A coreless motor drives a drone's rotor through one spur stage, and this is the pinion on its shaft.

Heights are from the shaft's free end, with the motor's face at 4.3 mm. The shaft is 1 mm thick, with knurl ridges 1.08 mm across from 0.3 to 2.3 mm. The pinion is pushed on over the free end.

It meshes with an acetal gear: 65 teeth, module 0.3, 20° pressure angle, profile shift -0.35, teeth thinned by 0.07 mm, axis 11.55 mm away. The gear's teeth lie between 0.5 and 2.5 mm and rise by another 0.3 mm in flight. Wanted are 5.42 : 1 and 0.1 mm of backlash.

A fixed pocket surrounds the pinion on the side away from the gear, 5.1 mm across at its narrowest. Speed reaches 37,400 rpm, and torque is limited to 1.7 mN·m. There is no lubrication. We use 20,000 a year.

The ratio calls for 12 teeth. At 20° so few would be undercut without a shift of about 0.3, and the gear's -0.35 asks for +0.35 here, which clears that. The tips reach 4.4 mm diameter, 0.35 mm inside the pocket.

Tooth force is 1.7 / 1.8 = 0.9 N at most, so plastic is strong enough. I mould it in PA6, because nylon on acetal runs dry better than acetal on itself. Moulding also spares cutting 20,000 tiny gears a year.

The teeth are 3.1 mm long. They cover the gear's 2 mm face at rest and after its 0.3 mm rise, and still end 1.2 mm short of the motor.

The bore is 0.98 mm, a press fit on the plain shaft, and the knurl bites in to carry the torque. About 1 mm of nylon remains between bore and tooth roots. The lead-in is at the motor's end, where the shaft enters.

CAD program (CadQuery, mm):

```python
"""Pinion."""

import math
import cadquery as cq

LEAD_IN = 0.3
MODULE = 0.3
PINION_TEETH = 12
SHIFT, DEDENDUM, PRESSURE_ANGLE = 0.35, 1.4, 20
PINION_THINNING = 0.03
PINION_FACE = 3.1
PINION_BORE = 0.98


def turned(profile):
    """A solid of revolution about z, from (radius, z) corners."""
    return cq.Workplane("XZ").polyline(profile).close().revolve(360, (0, 0, 0), (0, 1, 0))


def involute(teeth, shift, thinning, phase):
    """A spur gear's outline, with a tooth centred phase pitches from +x."""
    alpha = math.radians(PRESSURE_ANGLE)
    pitch_r = MODULE * teeth / 2
    base_r, tip_r, root_r = pitch_r * math.cos(alpha), pitch_r + MODULE * (1 + shift), pitch_r - MODULE * (DEDENDUM - shift)
    thickness = MODULE * (math.pi / 2 + 2 * shift * math.tan(alpha)) - thinning
    start_r = max(base_r, root_r + 0.3 * MODULE)

    def spot(r, tooth, side):
        pressure = math.acos(min(base_r / r, 1))
        half = thickness / 2 / pitch_r + math.tan(alpha) - alpha - math.tan(pressure) + pressure
        angle = 2 * math.pi * (tooth + phase) / teeth + side * half
        return r * math.cos(angle), r * math.sin(angle)

    flank = [start_r + (tip_r - start_r) * f for f in (0, 0.15, 0.4, 0.7, 1)]
    outline = cq.Workplane("XY").moveTo(*spot(start_r, 0, -1))
    for k in range(teeth):
        outline = (
            outline
            .spline([spot(r, k, -1) for r in flank[1:]], includeCurrent=True)
            .lineTo(*spot(tip_r, k, 1))
            .spline([spot(r, k, 1) for r in flank[-2::-1]], includeCurrent=True)
            .threePointArc(spot(root_r, k + 0.5, 0), spot(start_r, k + 1, -1))
        )
    return outline.close()


teeth, bore_r = involute(PINION_TEETH, SHIFT, PINION_THINNING, 0), PINION_BORE / 2
bore = turned([(0, 0), (bore_r, 0), (bore_r, PINION_FACE - LEAD_IN), (bore_r + 0.1, PINION_FACE), (0, PINION_FACE)])
pinion = teeth.extrude(PINION_FACE).cut(bore)

result = pinion
```
